In a robot's elbow, a servo motor drives a hollow reducer beside it through a toothed belt. This part ties the motor to the reducer. The datum is the motor's axis, with X toward the reducer's axis at 88.4 mm.

Requirements:
- Four standoffs with M3 threads stand on the reducer, at X = 88.4 ± 8 and Y = ±27 mm.
- The motor hangs on a plate of its own with M4 threads at (0, ±28). It must be able to shift 3 mm along X to tension the belt.
- The motor's body, 40 mm square, passes through the plane of this part.
- The belt is 40 mm wide over the reducer's pulley and must come off with this part in place.
- Belt pull is up to about 100 N, 13 mm in front of this part's middle plane; the motor weighs 0.6 kg.
- It enters the housing through an opening 74 mm wide.
- 150 a year.

Everything here lies in one plane, so a flat laser-cut plate does the job without tooling. No thread is needed in it, so aluminium 5052 serves, 4.76 mm thick.

The motor needs a gap at one end and the belt needs one at the other, which makes the plate an H. Both gaps are 43 mm wide. The lower one clears the 40 mm motor by 1.5 mm a side, and its floor is 24 mm from the axis, so the motor can still shift. The upper one is open at its end and lets the 40 mm belt out past the fixed plate.

Two slots, 4.5 mm wide with 3 mm of travel, set the belt's tension. The legs are 11 to 13 mm wide, and 7.6 mm of metal is left beside the standoffs' holes. The belt's offset bends the pair with 100 × 13 = 1,300 N mm; over 2 × 7.6 × 4.76² / 6 = 57 mm³ that is 23 MPa. Overall width is 69 mm, so the plate passes the opening.

The model, in FreeCAD:

```python
"""J4 carrier."""

import math
import FreeCAD as App
import Part
from FreeCAD import Vector

CLEARANCE = {3: 3.4, 4: 4.5}
J4_BELT = (3, 94, 30, 40)  # pitch; teeth of belt, motor pulley and reducer pulley
J4_STANDOFFS = [(27, 8), (-27, 8), (27, -8), (-27, -8)]
THIN_PLATE = 4.76
J4_CLAMPS = (28, -28)  # the two screws that hold the belt's tension, beside the motor
SLOT_TRAVEL = 3


def contour(circles):
    """The outline that runs anticlockwise round circles (x, y, r) in arcs and tangents; a negative r is a hollow."""
    circles = [(Vector(x, y, 0), r) for x, y, r in circles]
    pairs = list(zip(circles, circles[1:] + circles[:1]))
    normals = [math.atan2((b - a).y, (b - a).x) - math.acos((r - s) / (b - a).Length) for (a, r), (b, s) in pairs]
    edges = []
    for ((a, r), (b, s)), before, after in zip(pairs, normals[-1:] + normals, normals):
        sweep = (after - before) % math.tau if r > 0 else -((before - after) % math.tau)
        ways = [Vector(math.cos(t), math.sin(t), 0) for t in (before, before + sweep / 2, after)]
        edges.append(Part.Arc(*(a + w * r for w in ways)).toShape())
        edges.append(Part.LineSegment(a + ways[2] * r, b + ways[2] * s).toShape())
    return Part.Face(Part.Wire(edges))


def mirrored(half):
    """An outline from its circles on the -y side."""
    return [*half, *((x, -y, r) for x, y, r in reversed(half))]


def belt_centres(pitch, teeth, motor, gear):
    """Distance between the two pulleys' axes."""
    r1, r2, c = gear * pitch / math.tau, motor * pitch / math.tau, 100
    for _ in range(20):
        a = math.asin((r1 - r2) / c)
        c = (pitch * teeth - r1 * (math.pi + 2 * a) - r2 * (math.pi - 2 * a)) / (2 * math.cos(a))
    return c


J4_CENTRES = belt_centres(*J4_BELT)

# the J4 carrier is an H, through whose upper gap the belt comes out
outline = contour(mirrored([(18, -15.5, -6), (-4, -28, 6.5), (J4_CENTRES + 10, -27, 5.5), (J4_CENTRES - 22, -13.5, -8)]))
plate = outline.extrude(Vector(0, 0, THIN_PLATE))

holes = [Part.makeCylinder(CLEARANCE[3] / 2, THIN_PLATE, Vector(J4_CENTRES + z, y, 0)) for y, z in J4_STANDOFFS]
slots = [contour([(-SLOT_TRAVEL / 2, y, CLEARANCE[4] / 2), (SLOT_TRAVEL / 2, y, CLEARANCE[4] / 2)]).extrude(Vector(0, 0, THIN_PLATE))
         for y in J4_CLAMPS]

result = plate.cut(holes + slots)
Part.show(result)
```
